The motor that turns a robot's frame stands upright near the frame's left edge, where people and chips can reach it and its leads. It needs a screen that turns with the frame.

Measured from the turning axis (forward, left) and from the robot's foot:

- The motor is 174 mm square, 224 mm across its rounded corners, centred 20 mm forward and 144 mm to the left. It stands from 404 to 649 mm high.
- A kerb on the frame, 398 to 440 mm high, offers its outer face. This runs straight at 255 mm to the left, from 130 mm forward to 62 mm back, then turns inward by 43°, round a corner of 20 mm radius, and goes on for 335 mm.
- An electronics box begins 122 mm forward.
- A flat bracket, 5 mm thick, lies on the outside of the screen's straight part, rises to 622 mm near the front end and holds the leads of another motor, one of them at 400 V. These leads climb inside the screen and pass out over its top, about 110 mm forward.
- The frame turns at up to 110°/s. No other load acts.

The screen follows the kerb, so it is one sheet with one bend of 43°: 4 mm S235, laser cut and painted. The straight leg is 180 mm long and the slanted one 335 mm, which is the kerb's own length.

It stands from 402 to 660 mm high. That puts its top 11 mm above the motor and lets it lie against 38 mm of the kerb. About 24 mm remain between the motor and the sheet.

The front edge ends 118 mm forward, 4 mm short of the electronics box, so that the screen and the box's cover can each come off without the other.

Three M6 screws in the straight leg hold the screen, and go through the lead bracket as well. One more hole takes a bolt that ties the bracket to the sheet higher up, and two holes above it take cable ties.

The other motor's leads bend over the top edge, which if left bare can chafe through the 400 V lead. A rubber edge trim for 4 mm sheet therefore covers the front 60 mm of that edge, from 58 to 118 mm forward. It is pushed on after painting and before the leads are laid.

The part in OpenSCAD (millimetres):

```openscad
// Frame guard.

$fn = 96;

CLEAR_M6 = 6.6;
BOX_Y = 255;
KERB_CORNER = [-62, BOX_Y];
KERB_ANGLE = 223;
GUARD_T = 4;
GUARD_R = 4;
GUARD_Z = [402, 660];
GUARD_END = 118;
GUARD_SCREWS = [for (x = [-30, 30, 90]) [x, 424]];
TIE_HOLES = [[84, 604], [104, 604]];
BRACKET_BOLT = [[90, 577]];

eps = 0.01;

function polar(radius, angle, centre = [0, 0]) =
    centre + radius * [cos(angle), sin(angle)];

function arc(radius, start, end, centre, steps = 24) =
    [for (k = [0:steps]) polar(radius, start + (end - start) * k / steps, centre)];

// The section of the sheet, with the inside radius GUARD_R at the bend.
module folded() {
    bend = KERB_ANGLE - 180;
    normal = 90 + bend;
    tip = polar(335, KERB_ANGLE, KERB_CORNER);
    centre = polar(-GUARD_R / cos(bend / 2), 90 + bend / 2, KERB_CORNER);

    polygon(concat(
        [tip],
        arc(GUARD_R, normal, 90, centre),
        [[GUARD_END, BOX_Y], [GUARD_END, BOX_Y + GUARD_T]],
        arc(GUARD_R + GUARD_T, 90, normal, centre),
        [polar(GUARD_T, normal, tip)]
    ));
}

// Holes along Y, at [x, z] points.
module pierce(points, d, start, end) {
    for (p = points)
        translate([p[0], end + eps, p[1]])
            rotate([90, 0, 0])
                cylinder(d = d, h = end - start + 2 * eps);
}

difference() {
    // a rubber edge trim covers the front 60 of the top edge, under the leads
    translate([0, 0, GUARD_Z[0]])
        linear_extrude(height = GUARD_Z[1] - GUARD_Z[0])
            folded();
    pierce(concat(GUARD_SCREWS, TIE_HOLES, BRACKET_BOLT), CLEAR_M6, BOX_Y, BOX_Y + GUARD_T);
}
```
